- Forms the basket of a handlebar bottle cage: carries the bottle's base and presses the bottle back against two sleeves.
- Datum: the sleeves' lower ends. The sleeves are vertical, 28 mm apart and 7.7 mm outside, with 5.3 mm bores. The lowest 31 mm of each bore is free for this part.
- The sleeves are aluminium with a 1.2 mm wall, yield at 214 MPa and can be reached from behind.
- Bottle: 72 to 74 mm diameter, 73 mm standard, with a straight wall to 115 mm above its base. The base has a rounded edge and stands about 21 mm below the datum.
- Load: 37 N, down or sideways, at the bottle's axis 38 mm ahead of the sleeves' centres.
- The bottle goes in from above and comes out with one hand.
- Outdoors, with salt and sweat; no exposed ends.
- At most 30 g; 100,000 a year.

The part has to be both shelf and spring, so I bend it from one length of 5 mm 6061 aluminium. It weighs 26 g; steel of equal stiffness would weigh about 44 g.

Both legs run 30 mm into the sleeves, which hides the ends. The floor arms spread forward under the base, and the front legs slope outward past the bottle. The band across the front leaves a 70.6 mm circle, so a 73 mm bottle springs it 2.5 mm.

Half the jolt, 18.4 N × 38 mm, puts 57 MPa in each arm, and the band's push can double that.

A CNC wire former makes the 10 mm radius bends in soft T4. The band is pressed to 6 × 3.5 mm, the same area as the round. Two stakes per leg, struck through the sleeve, dent the rod 0.7 mm and swell it to fill the bore. That works only while the rod is softer than the sleeve, so ageing to T6 comes afterwards.

The model, in FreeCAD:

```python
"""Cage rod. The basket: one length of round rod, with its band pressed flat and its legs dented by the stakes.

x runs from the sleeves' centres toward the bottle, z up. The sleeves' lower ends, the datum, lie at z = 28 (plate_z).
"""

from math import cos, radians, sin, tan
import FreeCAD as App
import Part
from FreeCAD import Vector

rod_d, bend_r = 5, 10
leg_y = 14
heel_z = 5
toe_x, toe_y, toe_z = 72.5, 27, 2
elbow_x, elbow_y, elbow_z = 49, 40, 76.5
band_rise, band_turn_in, band_lead = 38, 24, 10
band_t, band_w, band_edge_r, band_blend = 3.5, 6, 1.25, 8
plate_z, plate_h = 28, 47
sleeve_bore, sleeve_wall = 5.3, 1.2
rod_in = 30
stake_l, stake_w, stake_depth, stake_taper = 6, 3, 0.7, 30  # a flat punch drives the sleeve's back into the still soft rod
stake_pitch, swell_l = 15, 4  # two stakes in each leg of the cage rod
stake_x = stake_depth - rod_d / 2
stake_zs = [plate_z + plate_h / 2 + i * stake_pitch for i in (-1, 0)]


def other_side(point):
    return Vector(point.x, -point.y, point.z)


def stakes(tip_x):
    """Tapered ridges along the back of the leg, from their tips at tip_x rearward."""
    back_x = tip_x - sleeve_wall
    tip_r = stake_w / 2
    back_r = tip_r + sleeve_wall * tan(radians(stake_taper))
    straight = stake_l - stake_w

    def profile(z, tip_from, back_from):
        points = [
            Vector(tip_x, leg_y + tip_from, z),
            Vector(tip_x, leg_y + tip_r, z),
            Vector(back_x, leg_y + back_r, z),
            Vector(back_x, leg_y + back_from, z),
        ]
        return Part.Face(Part.makePolygon(points + points[:1]))

    ridges = []
    for z in stake_zs:
        low, high = z - straight / 2, z + straight / 2
        middle = profile(low, -tip_r, -back_r).extrude(Vector(0, 0, straight))
        upper = profile(high, 0, 0).revolve(Vector(0, leg_y, high), Vector(1, 0, 0), 180)
        lower = profile(low, 0, 0).revolve(Vector(0, leg_y, low), Vector(-1, 0, 0), 180)
        ridges.append(middle.fuse([upper, lower]).removeSplitter())
    return ridges


def hairpin(side):
    """Centre line of a U: one leg, bent at its corners, and the bow across to the other leg."""
    edges = []
    start = side[0]
    for before, corner, after in zip(side, side[1:], side[2:]):
        back = (before - corner).normalize()
        on = (after - corner).normalize()
        inward = (back + on).normalize()
        half = back.getAngle(on) / 2
        bend_start = corner + back * (bend_r / tan(half))
        bend_mid = corner + inward * (bend_r / sin(half) - bend_r)
        bend_end = corner + on * (bend_r / tan(half))
        edges.append(Part.makeLine(start, bend_start))
        edges.append(Part.Arc(bend_start, bend_mid, bend_end).toShape())
        start = bend_end
    edges.append(Part.makeLine(start, side[-1]))
    leg = Part.Wire(edges)

    end = side[-1]
    tangent = end - side[-2]
    across = other_side(end) - end
    outward = Vector(tangent.x, 0, tangent.z).normalize()
    rise = across.Length / 2 * tan(tangent.getAngle(across) / 2)
    bow = Part.Arc(end, end + across * 0.5 + outward * rise, other_side(end)).toShape()
    return leg, bow


def rod_lines():
    """Rear leg, floor arm and front leg of one side, and the band's arc."""
    ahead = Vector(cos(radians(band_rise)), 0, sin(radians(band_rise)))
    lead = ahead * cos(radians(band_turn_in)) - Vector(0, sin(radians(band_turn_in)), 0)
    elbow = Vector(elbow_x, elbow_y, elbow_z)
    return hairpin([Vector(0, leg_y, plate_z + rod_in), Vector(0, leg_y, heel_z),
                    Vector(toe_x, toe_y, toe_z), elbow, elbow + lead * band_lead])


def round_rod(path):
    """Rod along a path. Each stake dents it, and swells it until it fills the sleeve's bore."""
    down = Vector(0, 0, -1)  # puts the seams at the back, under the stakes
    start = Part.makeCircle(rod_d / 2, Vector(0, leg_y, plate_z + rod_in), down)
    rod = path.makePipeShell([Part.Wire(start)], True, False)
    swells = [
        Part.makeCylinder(sleeve_bore / 2, swell_l, Vector(0, leg_y, z + swell_l / 2), down)
        for z in stake_zs
    ]
    rod = rod.fuse(swells)
    for stake in stakes(stake_x):
        rod = rod.cut(stake)
    return rod


def position_at(band, at):
    return band.valueAt(band.getParameterByLength(at * band.Length))


def flat_outline():
    x, y = band_t / 2 - band_edge_r, band_w / 2 - band_edge_r
    arcs = [
        Part.makeCircle(band_edge_r, Vector(cx, cy, 0), Vector(0, 0, 1), angle, angle + 90)
        for cx, cy, angle in ((x, -y, 270), (x, y, 0), (-x, y, 90), (-x, -y, 180))
    ]
    edges = []
    for before, arc in zip(arcs[-1:] + arcs[:-1], arcs):
        edges.append(Part.makeLine(before.valueAt(before.LastParameter), arc.valueAt(arc.FirstParameter)))
        edges.append(arc)
    return Part.Wire(edges)


def band_section(band, at, flat):
    origin = position_at(band, at)
    normal = band.tangentAt(band.getParameterByLength(at * band.Length))
    x_dir = (origin - band.Curve.Center).normalize()
    section = flat_outline() if flat else Part.Wire(Part.makeCircle(rod_d / 2))
    section.Placement = App.Placement(origin, App.Rotation(x_dir, normal.cross(x_dir), normal, "ZXY"))
    return section


def band_part(band, start, end):
    """The stretch of the band's arc between two fractions of its length."""
    arc = Part.Arc(
        position_at(band, start), position_at(band, (start + end) / 2), position_at(band, end)
    )
    return Part.Wire(arc.toShape())


leg, band = rod_lines()
blend = band_blend / band.Length
sections = [band_section(band, at, 0 < at < 1) for at in (0, blend, 1 - blend, 1)]
side = round_rod(leg)

result = side.fuse([
    side.mirror(Vector(0, 0, 0), Vector(0, 1, 0)),
    band_part(band, 0, blend).makePipeShell(sections[:2], True, False),
    band_part(band, blend, 1 - blend).makePipeShell([sections[1]], True, False),
    band_part(band, 1 - blend, 1).makePipeShell(sections[2:], True, False),
])
Part.show(result)
```
